- Keeps a small petrol tank against the upright frame plate of a fogger.
- Datum: the frame plate's face, at floor level.
- The tank is white, translucent plastic: 64 mm deep, 162 mm long and 196 mm high. Full, it weighs about 1.5 kg.
- Filler cap and hose elbows are on its top. The tank lifts out upward.
- A hand pump lies over the front part of the tank, about 57 mm above its top. It is unscrewed before the tank comes out.
- The operator must see the petrol level from the side.
- A neighbouring box stands 5 mm ahead of the holder's front face.
- The burner's air-cooled jacket runs along the other side of the frame plate, 17 mm from it, beside the front 73 mm of the tank.
- The fogger tilts 15 degrees up and 10 down, and rides on rough ground.
- Rain and spilled petrol must not collect.
- Sixty a year.

The frame plate already makes one wall, so the holder needs only a face, two ends and a floor. They fold from one blank of 1.5 mm stainless 304, which spilled petrol and rain don't attack, and the edges are joined to the frame plate.

Inside it is 66.5 mm deep and 165 mm long. The tank has 2.5 and 3 mm of play, so it lifts out by hand once the hand pump is off, yet can't lean far when the fogger tilts. The walls are 187 mm high and end about 10 mm below the tank's top, clear of cap and elbows.

An upright slot, 150 by 12 mm, shows the level through the tank's wall. Sixteen slanted slots beside it air the face. The floor stops 2.5 mm short of each end wall, and liquid runs out there. A full tank is only 15 N, or 45 N in a 3 g bump, which thin sheet carries easily.

The frame plate is all that screens the tank from the burner's jacket. How warm the tank gets there is still to be measured over a full run. If it warms by more than 10 °C, a sheet heat shield must go into the 17 mm gap behind the plate.

The part in CadQuery (millimetres):

```python
"""Tank holder. The face of the frame plate (the spine) is at x = 48, the floor's underside at z = 445; -y is forward."""

import cadquery as cq

SIDES = (-1, 1)  # front, rear
YOKE_T = 6
CRADLE_Z = 439
FRAME_Z = CRADLE_Z + YOKE_T
SPINE_X = 48
BOX_T = 1.5
HOLDER_X, HOLDER_FRONT, HOLDER_REAR, HOLDER_TOP = 116, -120, 48, 632
VENT, VENT_PITCH, VENT_ROWS, GAUGE_SLOT = (42, 6), 18, 8, (150, 12)

HOLDER_Y = (HOLDER_FRONT + HOLDER_REAR) / 2


def make_tank_holder():
    """A sheet box against the spine: a face at HOLDER_X, with flanges at front and rear and a third at its foot."""
    inset, middle = 2 * BOX_T + 1, (FRAME_Z + HOLDER_TOP) / 2
    depth, width = HOLDER_X - SPINE_X, HOLDER_REAR - HOLDER_FRONT

    # face with the front and rear flanges
    holder = (
        cq.Workplane("XY", origin=(SPINE_X, HOLDER_Y, FRAME_Z + inset))
        .box(depth, width, HOLDER_TOP - FRAME_Z - inset, centered=(False, True, False))
        .edges("|Z and >X")
        .fillet(2 * BOX_T)
        .faces("<X or <Z or >Z")
        .shell(-BOX_T)
    )

    # floor, bent up into the face
    floor = (
        cq.Workplane("XY", origin=(SPINE_X, HOLDER_Y, FRAME_Z))
        .box(depth, width - 2 * inset, middle - FRAME_Z, centered=(False, True, False))
        .edges("|Y and >X and <Z")
        .fillet(2 * BOX_T)
        .faces("<X or >Z or <Y or >Y")
        .shell(-BOX_T)
    )
    holder = holder.union(floor)

    # gauge slot and vents
    holder = holder.cut(
        cq.Workplane("YZ", origin=(HOLDER_X, HOLDER_Y, middle)).slot2D(*GAUGE_SLOT, angle=90).extrude(-BOX_T)
    )
    for s in SIDES:
        holder = holder.cut(
            cq.Workplane("YZ", origin=(HOLDER_X, HOLDER_Y + s * 42, middle))
            .rarray(1, VENT_PITCH, 1, VENT_ROWS)
            .slot2D(*VENT, angle=s * 35)
            .extrude(-BOX_T)
        )
    return holder


result = make_tank_holder()
```
